- Closes one end of the rectangular frame that carries a cargo drone's two battery packs.
- Datum: middle of the rail's top face; x along the rail.
- Side rails: box section 30 wide and 35 mm high, tops level with this rail, outer faces at x = ±237. The corners must be flush.
- Three hollow posts stand on top at x = 0 and ±202. An M6 socket-head tie bolt comes up through each from below; its head must not stick out underneath.
- Battery runners: M4 screws from above at x = ±46 and ±156.
- Battery stops, at one end of the frame only: M5 screws from above at x = ±83 and ±119. There is no access for nuts.
- Load: the packs rest on other cross members. In a hard landing they slide against their stops: two of 16.5 kg at 3 g push this rail with 971 N, level and square to it.
- Outdoors, wet.
- Yearly need: 240.

971 N is little for a member of this size, so joints and threads decide the shape, not strength. I take a hollow 6063 extrusion, 30 x 35 mm with 1.8 mm walls. It matches the side rails, and its ends are mitred at 45° for flush welded corners.

The wall alone would give an M4 screw fewer than three turns. A 10 x 4 mm rib inside the top wall makes 5.8 mm, about eight turns for M4 and seven for M5, so runners and stops need no nuts. One piece serves both ends of the frame; where there are no stops, their holes stay empty.

The tie bolts use the same rib. Each passes a 6.6 mm hole through rib and top wall, and its head bears on the rib from inside. An 11 mm hole in the bottom wall lets the 10 mm head in, so nothing stands out below and the bolt doesn't squeeze the hollow section. The bottom wall needs no rib.

After sawing, only drilling in a jig and tapping are left. The rail is anodised together with the welded frame.

The model, in CadQuery:

```python
"""Cage end rail. Along x, its outer wall at +y. The origin is at mid-height, 17.5 mm below the middle of the top face."""

import cadquery as cq

RING_Y = 237
RING_W = 30
RAIL_WALL, RIB_W, RIB_H = 1.8, 10, 4  # ribs inside the rails take the threads
CAGE_H = 35
STRUT_Y = 202
HEAD_WAY_D = 11
PACK_Y = 101
RUNNER_OFFSET = 55
STOP_PITCH = 36
CLEAR = {3: 3.4, 4: 4.5, 5: 5.5, 6: 6.6, 8: 9, 10: 11}
SIDES = (1, -1)
QUADRANTS = [(sx, sy) for sx in SIDES for sy in SIDES]

RUNNER_YS = [sy * PACK_Y + s * RUNNER_OFFSET for sy, s in QUADRANTS]
STOP_YS = [sy * PACK_Y + s * STOP_PITCH / 2 for sy, s in QUADRANTS]

# the hollow of the rail, with a thread rib inside its top wall
rib = cq.Workplane("XY").box(2 * RING_Y, RIB_W, RIB_H).translate((0, 0, CAGE_H / 2 - RAIL_WALL - RIB_H / 2))
hollow = cq.Workplane("XY").box(2 * RING_Y, RING_W - 2 * RAIL_WALL, CAGE_H - 2 * RAIL_WALL).cut(rib)

# mitred at both ends, longest at the outer wall
rail = (
    cq.Workplane("XY")
    .polyline([
        (-RING_Y, RING_W / 2),
        (-RING_Y + RING_W, -RING_W / 2),
        (RING_Y - RING_W, -RING_W / 2),
        (RING_Y, RING_W / 2),
    ])
    .close()
    .extrude(CAGE_H / 2, both=True)
    .edges("|X")
    .fillet(0.5)
    .cut(hollow)
)

top = cq.Workplane("XY", origin=(0, 0, CAGE_H / 2))
floor = cq.Workplane("XY", origin=(0, 0, -CAGE_H / 2 + RAIL_WALL))
strut_spots = [(x, 0) for x in (-STRUT_Y, 0, STRUT_Y)]

rail = rail.copyWorkplane(top).pushPoints(strut_spots).hole(CLEAR[6], RAIL_WALL + RIB_H)
rail = rail.copyWorkplane(floor).pushPoints(strut_spots).hole(HEAD_WAY_D, RAIL_WALL)
for spots, d in ((RUNNER_YS, 4), (STOP_YS, 5)):
    rail = rail.copyWorkplane(top).pushPoints([(x, 0) for x in spots]).hole(d, RAIL_WALL + RIB_H)

result = rail
```
